- Job: close the top of a robot's drive compartment, carry a mast stand on top and hang a tray of power units below.
- Datum: centre of the 480 × 620 mm hull opening; x across, y to the rear.
- Hull frame: M10 threads, right through into the compartment, at (±90, ±326), (±252, ±322), (±256, ±160) and (±256, 0). A rubber seal lies between, in a 2 mm gap.
- Free frame face: x ±280, y −360 to +350.
- Mast stand: M8 screws at (75, −211), (215, −211), (75, 79) and (215, 79), reaching 8 mm into the lid. Load 1.2 kN down.
- Tray: M8 screws from below at (±210, −285) and (±160, 60), also 8 mm deep; about 12 kg.
- Spray above; IP65 below. 100 a year.

Stiffness between the screws and thread depth for the hung parts both ask for a thick plate. I use 10 mm S235, laser-cut flat. It needs no ribs or welded nuts, so it stays flat on its seal.

For bending I count only a strip as wide as the stand's 290 mm foot spacing. It sees 1,200 × 480 / 4 = 144 N m, and 144,000 / 4,833 mm³ = 30 MPa.

The lid laps the opening by 30 mm all round, which makes it 540 × 680 mm. Fourteen 11 mm holes clear the M10 screws.

The eight M8 holes are tapped right through, which is simple and gives every screw its full 8 mm. The cost is eight possible leaks. The frame's fourteen M10 threads are open below too, and the seal does not close the lid's clearance holes above them, which makes 22. So all these screws go in with thread lock as a sealant, and the lid must be spray-tested with them fitted.

The model, in build123d:

```python
"""Rear lid, with its underside at z = 0. The opening's centre, the brief's datum, lies at (0, 330)."""

import math
from functools import cache
from build123d import *

SIDES = (-1, 1)  # right, left
CLEAR = {3: 3.4, 4: 4.5, 5: 5.5, 6: 6.6, 8: 9, 10: 11, 12: 13.5, 16: 17.5}
LID_T = 10
LID_LAP = 30
REAR_OPENING = [(240, 20), (240, 640), (-240, 640), (-240, 20)]
REAR_LID_SCREWS = [(s * x, y) for s in SIDES for x, y in ((90, 4), (252, 8), (256, 170), (256, 330), (256, 490), (252, 652), (90, 656))]
MAST = (90, 245)
STAND_Y = (-94, 132)
STAND_SCREWS = [(x, y) for x in (-15, 125) for y in (STAND_Y[0] - 32, STAND_Y[1] + 32)]
TRAY_SCREWS = [(s * x, y) for s in SIDES for x, y in ((210, 45), (160, 390))]  # the power tray hangs under the rear lid


def cornered(points, closed=True):
    """An outline through (x, y) or (x, y, r): r rounds that corner, -r chamfers it."""
    ends = []
    for before, (x, y, *size), after in zip(points[-1:] + points[:-1], points, points[1:] + points[:1]):
        p = Vector(x, y)
        if not size:
            ends.append((p, None, p))
            continue
        a, b = (Vector(*before[:2]) - p).normalized(), (Vector(*after[:2]) - p).normalized()
        half = math.radians(a.get_angle(b)) / 2
        back = size[0] / math.tan(half) if size[0] > 0 else -size[0]
        middle = p + (a + b).normalized() * size[0] * (1 / math.sin(half) - 1) if size[0] > 0 else None
        ends.append((p + a * back, middle, p + b * back))
    edges = []
    for k, (start, middle, end) in enumerate(ends):
        if start is not end:
            edges.append(Edge.make_line(start, end) if middle is None else Edge.make_three_point_arc(start, middle, end))
        if closed or k < len(ends) - 1:
            edges.append(Edge.make_line(end, ends[(k + 1) % len(ends)][0]))
    return Wire(edges)


def outline(points, radius=0):
    """A flat face; radius rounds the corners that have none of their own."""
    face = Face(cornered([p if len(p) > 2 or not radius else (*p, radius) for p in points]))
    return face if face.normal_at().Z > 0 else -face


def holes(d, points):
    """Round holes in the open sketch."""
    with Locations(*points):
        Circle(d / 2, mode=Mode.SUBTRACT)


def sink(tool, *places):
    """Takes a tool's shape out of the open part at each place."""
    with Locations(*places):
        add(tool, mode=Mode.SUBTRACT)


@cache
def plain(d, depth, above=0):
    """A plain hole from z = 0 down."""
    return Solid.make_cylinder(d / 2, depth + above, Plane.XY.offset(-depth))


def lid_sketch(opening, screws, hole=CLEAR[10]):
    with BuildSketch() as lid:
        add(outline(opening))
        offset(amount=LID_LAP)
        holes(hole, screws)
    return lid.sketch


with BuildPart() as lid:
    extrude(lid_sketch(REAR_OPENING, REAR_LID_SCREWS), LID_T)
    sink(plain(8, LID_T), *((MAST[0] + x, MAST[1] + y, LID_T) for x, y in STAND_SCREWS), *((*p, LID_T) for p in TRAY_SCREWS))

result = lid.part
```
